This gear drives the output wheel of a small steering servo, so it sees nearly the full load. Heights count from the underside of its own wheel.

- Input: PBT pinion, 8 teeth, module 0.35, shift +0.15, 6.475 mm from the axis, up to 2.5 mm high.
- Output: PBT wheel, 20 teeth, module 0.5, shift −0.15, 7.0 mm away on the opposite side, from 2.5 to 6.4 mm.
- Tooth angle 20° in both.
- Fixed steel pin, 1.2 mm. The gear below ends at −0.05 mm; a stop above stands at 6.45 mm.
- At stall: 60 N on the output teeth, 26 N on the input teeth, both pushing the gear to the same side.
- 248 rpm at most, greased, in damp air up to 50 °C.
- 300,000 a year.

Centres and modules give 29 teeth on the wheel and 8 on the pinion. The 60 N on the pinion is the hard case: I estimate 68 MPa at its roots and about 104 MPa at the notch. Nylon with 30% glass bears about 110 MPa when damp at room temperature, but only about 90 MPa at 50 °C, so a stall in the heat overloads the notch by about 15%. Before the gear is made, it must change to nylon with 50% glass, which bears about 120 MPa there. That still leaves little to spare, so a stall is to be tested with damp gears at 50 °C. Nylon is chosen because both mating gears are PBT, and unlike plastics run better together.

The wheel's face is 2.3 mm and ends 0.2 mm below the output wheel. The pinion continues to 6.4 mm, so it covers the full output face. It measures 5.2 mm over the tips and keeps about 1 mm of rim over the bore.

The bore is 1.23 mm and runs the whole height, which spreads the side load: 86 / (1.2 × 6.4) = 11 MPa. Wheel and pinion are one moulding, with three gates sunk in the underside so that their stubs cannot rub on the gear below.

The model, in build123d:

```python
"""Gear three."""

from collections import namedtuple
from functools import cache
from math import acos, cos, pi, radians, sin, tan
from build123d import *

RIB = 0.8
Teeth = namedtuple("Teeth", "module count shift tip foot")
PRESSURE_ANGLE, BACKLASH = 20, 0.05  # each gear's backlash, in modules
WHEEL_3 = Teeth(0.35, 29, -0.15, 5.26, 4.8)
PINION_3 = Teeth(0.5, 8, 0.15, 2.6, 1.88)
FACE_1, FACE_2, FACE_3, FACE_4 = 0.8, 1.1, 2.3, 3.9
GAP, STACK_GAP, END_PLAY = 0.2, 0.3, 0.05  # the stack gap lies where the end plays of three gears add up
RUN_PLAY = 0.03
HUB_1_D = 6.4
CUP_D = 2.9
GATES = 3
GATE_R = 2.3
GATE_WELL_D = 1.2
GATE_WELL_DEPTH = 0.3
DECK = -1.0
LEVEL_1 = DECK  # underside of the gear below
BRIDGE_UNDER = LEVEL_1 + FACE_1 + GAP + END_PLAY
BRIDGE_TOP = BRIDGE_UNDER + RIB
LEVEL_2 = BRIDGE_TOP + GAP
LEVEL_3 = LEVEL_2 + FACE_2 + STACK_GAP
LEVEL_4 = LEVEL_3 + FACE_3 + GAP
MIDDLE_PIN_D = 1.2
PIN_CHAMFER = 0.1
ON_BASE = (Align.CENTER, Align.CENTER, Align.MIN)


def level(z):
    return Plane.XY.offset(z)


def from_below(x, y, z):
    """Where a hole enters a face that looks down."""
    return Location((x, y, z), (180, 0, 0))


@cache
def gear_outline(teeth, heading=0, gap=False):
    """Involute toothing with full round roots; a tooth, or a gap, faces the heading. Under the base circle the flank is radial."""
    pitch_r = teeth.module * teeth.count / 2
    base_r = pitch_r * cos(radians(PRESSURE_ANGLE))
    thickness = pi / 2 + 2 * teeth.shift * tan(radians(PRESSURE_ANGLE)) - BACKLASH
    step = 2 * pi / teeth.count

    def involute(r):
        return tan(acos(base_r / r)) - acos(base_r / r)

    def at(r, angle):
        return r * cos(angle), r * sin(angle)

    start_r = max(base_r, teeth.foot)
    radii = [start_r + (teeth.tip - start_r) * share for share in (0, 0.04, 0.16, 0.36, 0.64, 1)]
    flank = [(r, thickness / teeth.count + involute(pitch_r) - involute(r)) for r in radii]
    foot_angle = flank[0][1]
    rising = [at(r, -half) for r, half in flank]
    falling = [at(r, half) for r, half in reversed(flank)]
    inward = at(-1, foot_angle - acos(base_r / start_r))
    with BuildLine() as tooth:
        Spline(rising)
        ThreePointArc(rising[-1], at(teeth.tip, 0), falling[0])
        Spline(falling)
        if teeth.foot < base_r:
            Line(at(teeth.foot, -foot_angle), rising[0])
            Line(falling[-1], at(teeth.foot, foot_angle))
        TangentArc(at(teeth.foot, foot_angle), at(teeth.foot, step - foot_angle), tangent=inward)
    with BuildSketch() as outline:
        make_face([edge.rotate(Axis.Z, heading + (k + gap / 2) * 360 / teeth.count) for k in range(teeth.count) for edge in tooth.edges()])
    return outline.sketch


wheel = WHEEL_3
face = FACE_3
pinion = PINION_3
height = LEVEL_4 + FACE_4 - LEVEL_3
pin_d = MIDDLE_PIN_D
cup = 0
hub = 0
pinion_gap = True

with BuildPart() as gear:
    with BuildSketch():
        add(gear_outline(wheel, gap=True))
    extrude(amount=face)
    if hub:
        Cylinder(HUB_1_D / 2, hub, align=ON_BASE)
    with BuildSketch(level(hub or face)):
        add(gear_outline(pinion, gap=pinion_gap))
    extrude(amount=height - (hub or face))
    if cup:
        Cylinder(CUP_D / 2, cup, align=ON_BASE, mode=Mode.SUBTRACT)
    with PolarLocations(GATE_R, GATES):
        Cylinder(GATE_WELL_D / 2, GATE_WELL_DEPTH, align=ON_BASE, mode=Mode.SUBTRACT)
    with Locations(from_below(0, 0, cup)):
        CounterSinkHole((pin_d + RUN_PLAY) / 2, pin_d / 2 + PIN_CHAMFER, height, 90)

result = gear.part
```
